- One of two runners under a 1.3 kg drone that lands on short grass. They keep it from tripping or tipping.
- Datum: y rearward from the front motor line.
- Held in two eyes centred at y = -6 and y = 144, each 14 mm long with a straight 5.3 mm bore, and locked by a grub screw from below.
- The eyes are closed, and are already on the craft when the runner goes in.
- Should reach at least 60 mm ahead of the front eye's centre and 90 mm behind the rear one's, with ends that ride over tufts.
- Heavy landing: 19 N on each runner, at any point along it.
- 200 a year, outdoors, open to scratches.

The worst place for 19 N is the rear tip, 94 mm behind the eye, where it makes 1,790 N mm. A 5 × 0.8 mm tube has a section modulus of 9.65 mm³, so the stress is 185 MPa. Aluminium 6061-T6 yields at about 240 MPa, so it springs back. In the middle, between the eyes, the same load gives only 67 MPa.

The front end is bent up 52° and ends in 9 mm of straight tube, which lifts the tip about 19 mm over the grass. The rear end rises 19°, with 10 mm straight. Both bends have a 32 mm radius, more than six times the tube's diameter, so the thin wall does not buckle.

A tube bent at both ends would not go through the eyes' straight bores. The front is therefore bent first, the tube is slid through both eyes from the front, and the rear is turned up in place. Overall the runner is about 323 mm long.

The model, in build123d:

```python
"""Skid. The heel is turned up after the skid has passed through both eyes."""

from math import radians
from build123d import *

SKID_D = 5
SKID_WALL = 0.8
SKID_FROM, SKID_TO, SKID_R = -45, 225, 32
SKID_NOSE, SKID_HEEL = (52, 9), (19, 10)  # angle and straight length of the turned-up ends


def skid_route(heel_angle):
    """A skid's axis, along y at z = 0; the heel is turned up by heel_angle."""
    with BuildLine(Plane.YZ) as path:
        nose = JernArc((SKID_FROM, 0), (-1, 0), SKID_R, -SKID_NOSE[0])
        PolarLine(nose @ 1, SKID_NOSE[1], 180 - SKID_NOSE[0])
        if heel_angle:
            Line((SKID_FROM, 0), (SKID_TO, 0))
            heel = JernArc((SKID_TO, 0), (1, 0), SKID_R, heel_angle)
            PolarLine(heel @ 1, SKID_HEEL[1], heel_angle)
        else:
            Line((SKID_FROM, 0), (SKID_TO + radians(SKID_HEEL[0]) * SKID_R + SKID_HEEL[1], 0))
    return Wire(path.edges())


heel_angle = SKID_HEEL[0]

route = skid_route(heel_angle)
with BuildPart() as part:
    with BuildSketch(Plane(route @ 0, z_dir=route % 0)):
        Circle(SKID_D / 2)
        Circle(SKID_D / 2 - SKID_WALL, mode=Mode.SUBTRACT)
    sweep(path=route)

result = part.part
```
